The camera head of an outdoor robot is a box open at front and rear, closed by two screwed covers. Its electronics must stay dry in driving rain, from -10 to 40 °C, and dealers will open it now and then.

- The box's end face measures 140 x 135 mm outside with 8 mm corners. Its wall is 7 mm thick, with 3 mm corners inside.
- Eight M3 screws pass through the joint. From the face's centre they stand at (±28, ±64), (±66.5, -49.5) and (±66.5, 36.5) mm.
- A rib on the cover enters the box with 0.3 mm of play, so nothing may stand inward of the wall.
- With the cover tight, the faces are 0.8 mm apart.
- Needed: 240 a year.

I use the whole 7 mm of the wall as sealing width, so the gasket is simply the end face's outline. As cut, it lies flush outside and leaves the cover's rib free to enter.

Sheet of 1 mm fills the 0.8 mm gap with a squeeze of one fifth. That is enough to follow a painted face, and not so much that the ring creeps out between the screws. Rubber keeps its volume, though, so the 7 mm want to spread to 8.75 mm. Inside, the ring meets the rib after 0.3 mm; that does no harm, as the rib is 1.5 mm high and already in the box by then. The rest, up to 1.45 mm, shows outside as a bead. Silicone stays soft in frost and doesn't stick to the paint, so a dealer can open the head and use the ring again.

The eight holes are 3.2 mm. They slip over M3 screws and still leave 1.9 mm of rubber on each side where a screw stands in the middle of the wall. The screws also hold the ring in place while the cover goes on.

At 240 a year the rings are cut by laser, without a die.

The part in CadQuery (millimetres):

```python
"""Head gasket. It lies flat, with x across the head and y up; the face's centre is at x = 0, y = 623.5."""

import cadquery as cq

GASKET_T = 1
HEAD_W = 140
HEAD_Z = 556
HEAD_H = 135
HEAD_WALL = 7
HEAD_R = 8
HEAD_MID = HEAD_Z + HEAD_H / 2
HEAD_IN = HEAD_W / 2 - HEAD_WALL
HEAD_SCREWS = [(s * x, z) for s in (-1, 1) for x, z in ((28, HEAD_Z + HEAD_WALL / 2), (HEAD_IN + HEAD_WALL / 2, 574), (HEAD_IN + HEAD_WALL / 2, 660), (28, HEAD_Z + HEAD_H - HEAD_WALL / 2))]


def pad(width, height, radius, centre=(0, 0)):
    """A rectangle with round corners, as thick as the gasket."""
    return (
        cq.Workplane("XY")
        .center(*centre)
        .rect(width, height)
        .extrude(GASKET_T)
        .edges("|Z")
        .fillet(radius)
    )


gasket = (
    pad(HEAD_W, HEAD_H, HEAD_R, (0, HEAD_MID))
    .cut(pad(HEAD_W - 2 * HEAD_WALL, HEAD_H - 2 * HEAD_WALL, 3, (0, HEAD_MID)))
    .faces(">Z")
    .workplane(origin=(0, 0, GASKET_T))
    .pushPoints(HEAD_SCREWS)
    .hole(3.2)
)

result = gasket
```
